Four microswitches sense whether a circuit breaker is open or closed, and this part holds them beside a cam on the main shaft. It fixes to the front of a 5 mm steel plate with two M4 threads, one 12 mm above the other; take the point midway between them as datum.

The switches form a stack 41.2 mm wide whose right-hand face lies 12.8 mm left of the datum. Two M3 x 45 screws pass through the stack from its left, at datum height, 7.3 and 31.8 mm ahead of the plate. The 22 mm shaft turns above, its axis 25 mm up and 15 mm ahead of the plate. Its cam is a 29 mm disc set 2.1 mm off centre, as wide as the stack and flush with its ends; with the breaker closed, the cam's underside is 10.5 mm above the datum. The plungers push lightly, but the breaker jolts at every operation. Assembly reaches it from the front only. Yearly need: 4,000.

An angle of 3 mm sheet steel is enough, cut by laser and bent once. One leg stands out from the plate against the right-hand face of the stack. The other lies on the plate and points right, away from the switches, so that a screwdriver reaches both M4 screws from the front.

The M3 screws leave 45 - 41.2 = 3.8 mm beyond the stack. The leg is therefore tapped, and its 3 mm hold six turns of thread; no loose nuts are needed behind it. The hole nearer the plate begins only 7.3 - 1.5 - 4.5 = 1.3 mm from the bend, which would pull it out of shape, so both M3 holes are drilled and tapped after bending.

The bracket is 24 mm high, centred on the datum, so its top is 12 mm up. A leg of that height throughout would clear the shaft, whose underside is at 25 - 11 = 14 mm, but not the cam: with the breaker closed this reaches 12 - 10.5 = 1.5 mm below such a top, and its end would rub on the leg's face with no gap. The leg's top edge is therefore cut down by 4 mm, to 8 mm above the datum, from 8 mm ahead of the plate to its free end; 10.5 - 8 = 2.5 mm remain under the cam. The standing leg reaches 38 mm from the plate, about 6 mm past the farther switch screw. Plain 4.5 mm holes in the foot give the M4 screws some room to set the stack to its cam. Zinc plating protects it.

CAD program (CadQuery, mm):

```python
"""Switch bracket.

x runs to the right, y to the back and z up. The brief's datum, on the plate's front face, lies at (-55, 112, 190).
"""

import math
import cadquery as cq


def polar(centre, radius, angle):
    return (centre[0] + radius * math.cos(math.radians(angle)), centre[1] + radius * math.sin(math.radians(angle)))


def heading(a, b):
    return math.degrees(math.atan2(b[1] - a[1], b[0] - a[0]))


def carried(centre, point, angle):
    """Where a point lies that is given in a frame set at centre and turned by angle."""
    return polar(centre, math.hypot(*point), heading((0, 0), point) + angle)


PLATE_Y = 112
MAIN = (97, 215)
AUX_X = -109
AUX_COUNT = 4
AUX_ANGLE = 245
AUX_SCREWS = [(-55, 184), (-55, 196)]
SWITCH_T = 10.3
SWITCH_HOLES = [(-11.1, 5.15), (11.1, -5.15)]
SWITCH_PLUNGER = (6.3, 10.75)
AUX = carried(MAIN, (13.6 + SWITCH_PLUNGER[1], SWITCH_PLUNGER[0]), AUX_ANGLE)
AUX_HOLES = [carried(AUX, (-v, -u), AUX_ANGLE) for u, v in SWITCH_HOLES]
BRACKET_T = 3

t, x = BRACKET_T, AUX_X + AUX_COUNT * SWITCH_T
part = (
    cq.Workplane("XY", origin=(0, 0, 178))
    .polyline([(x, 74), (x + t, 74), (x + t, PLATE_Y - t), (-49, PLATE_Y - t), (-49, PLATE_Y), (x, PLATE_Y)])
    .close()
    .extrude(202 - 178)
)
part = part.edges("|Z and <X and >Y").fillet(t / 2 + t)
part = part.edges(cq.selectors.NearestToPointSelector((x + t, PLATE_Y - t, 190))).fillet(t / 2)

switch_holes = cq.Workplane("YZ", origin=(x, 0, 0)).pushPoints(AUX_HOLES).circle(3 / 2).extrude(t)
screw_holes = cq.Workplane("XZ", origin=(0, PLATE_Y, 0)).pushPoints(AUX_SCREWS).circle(4.5 / 2).extrude(t)
# Keeps the leg's top edge below the cam, whose end is flush with the leg's face
cam_room = cq.Workplane("YZ", origin=(x, 0, 0)).polyline([(70, 198), (PLATE_Y - 8, 198), (PLATE_Y - 8, 206), (70, 206)]).close().extrude(t)

result = part.cut(switch_holes).cut(screw_holes).cut(cam_room)
```
